With this knob the user clamps the tilt hinge of a microphone stand mount by hand. Z = 0 is the face that bears on the hinge's cheek; the knob rises from there.

- It turns a standard M5 hexagon bolt, 30 mm long under the head; the head is 8 mm across flats and 3.5 mm high.
- The far side of the hinge's nut is 15.75 mm below Z = 0. The thread should reach it and stand out by no more than 1 mm.
- Beside the hinge is a round cup. It begins 8.8 mm from the bolt's axis and rises to Z 6.6. The knob must pass over it in every position.
- Clamping takes about 600 N in the bolt, or 0.9 N m by finger and thumb.
- Needed: 20,000 a year.

Finger and thumb push on two wings, and the longer these are, the lighter the push. At 24.5 mm across, 0.9 N m takes about 37 N on each.

Wings that long sweep over the cup, so they sit on a hub 11.5 mm high, about 5 mm above it. The hub itself has a radius of only 6.2 mm and passes beside the cup.

I mould the knob in glass-filled nylon, PA6-GF30, round the bolt. The head lies at Z 14, half-way up the wing, which leaves 16 mm of thread below the face, 0.25 mm more than the nut needs. Its six flats carry the torque. The wing is 11 mm thick in the middle, so at least 1.2 mm of plastic surrounds the head, with 2 mm above it.

A blind hole under each wing keeps the section from getting too thick. The wing's ends and top edge are rounded for the fingers.

CAD program (FreeCAD, mm):

```python
"""Wing knob."""

from math import atan2, cos, degrees, radians, sin, sqrt, tan
import FreeCAD as App
import Part
from FreeCAD import Vector

DRAFT = 1
NUT_AF = 8
WING_L = 24
WING_W = 11
WING_H = 8
WING_HUB_R = 6.2
WING_HUB_H = 11.5
WING_BOLT = (30, 14)


def pin(r, z0, z1, angle=DRAFT):
    """A drafted boss or core pin, of radius r at its root z0."""
    height = abs(z1 - z0)
    return Part.makeCone(
        r,
        r - height * tan(radians(angle)),
        height,
        Vector(0, 0, z0),
        Vector(0, 0, z1 - z0),
    )


def make_bolt(length):
    r = NUT_AF / cos(radians(30)) / 2
    points = [
        Vector(r * cos(radians(60 * i)), r * sin(radians(60 * i)), 0)
        for i in range(6)
    ]
    hexagon = Part.Face(Part.makePolygon(points + points[:1]))
    head = hexagon.extrude(Vector(0, 0, 3.5))
    shank = Part.makeCylinder(5 / 2, length, Vector(0, 0, -length))
    return head.fuse(shank)


def outline(z, inset):
    """The wing's outline at height z, drawn in by inset."""
    half_l = WING_L / 2 + 2.5
    half_w = WING_W / 2
    side_r = (half_l**2 + half_w**2) / (2 * half_w)
    side_y = side_r - half_w
    end_x = (WING_L + 0.5) / 2
    corner_r = 1.2

    # centre of the corner arcs, and the angle where they meet the sides
    cx = end_x - corner_r
    rise = sqrt((side_r - corner_r) ** 2 - cx**2)
    cy = rise - side_y
    a = degrees(atan2(rise, cx))

    x = end_x - inset
    up = Vector(0, 0, 1)

    def arc(r, px, py, a0, a1):
        return Part.makeCircle(r - inset, Vector(px, py, z), up, a0, a1)

    return Part.Wire(
        [
            arc(corner_r, cx, cy, 0, a),
            arc(side_r, 0, -side_y, a, 180 - a),
            arc(corner_r, -cx, cy, 180 - a, 180),
            Part.makeLine(Vector(-x, cy, z), Vector(-x, -cy, z)),
            arc(corner_r, -cx, -cy, 180, 180 + a),
            arc(side_r, 0, side_y, 180 + a, 360 - a),
            arc(corner_r, cx, -cy, 360 - a, 360),
            Part.makeLine(Vector(x, -cy, z), Vector(x, cy, z)),
        ]
    )


top = WING_HUB_H + WING_H
wing = Part.makeLoft(
    [outline(WING_HUB_H, 0), outline(top, WING_H * tan(radians(DRAFT)))],
    True,
    True,
)
wing = wing.makeFillet(
    0.5, [e for e in wing.Edges if e.BoundBox.ZMin > top - 0.01]
)

part = pin(WING_HUB_R, WING_HUB_H, 0).fuse(wing)

core = pin(1.6, WING_HUB_H, WING_HUB_H + WING_H - 2)
for x in (-(WING_L - 7.5) / 2, (WING_L - 7.5) / 2):
    part = part.cut(core.translated(Vector(x, 0, 0)))

part = part.cut(make_bolt(WING_BOLT[0]).translated(Vector(0, 0, WING_BOLT[1])))

result = part.removeSplitter()
Part.show(result)
```
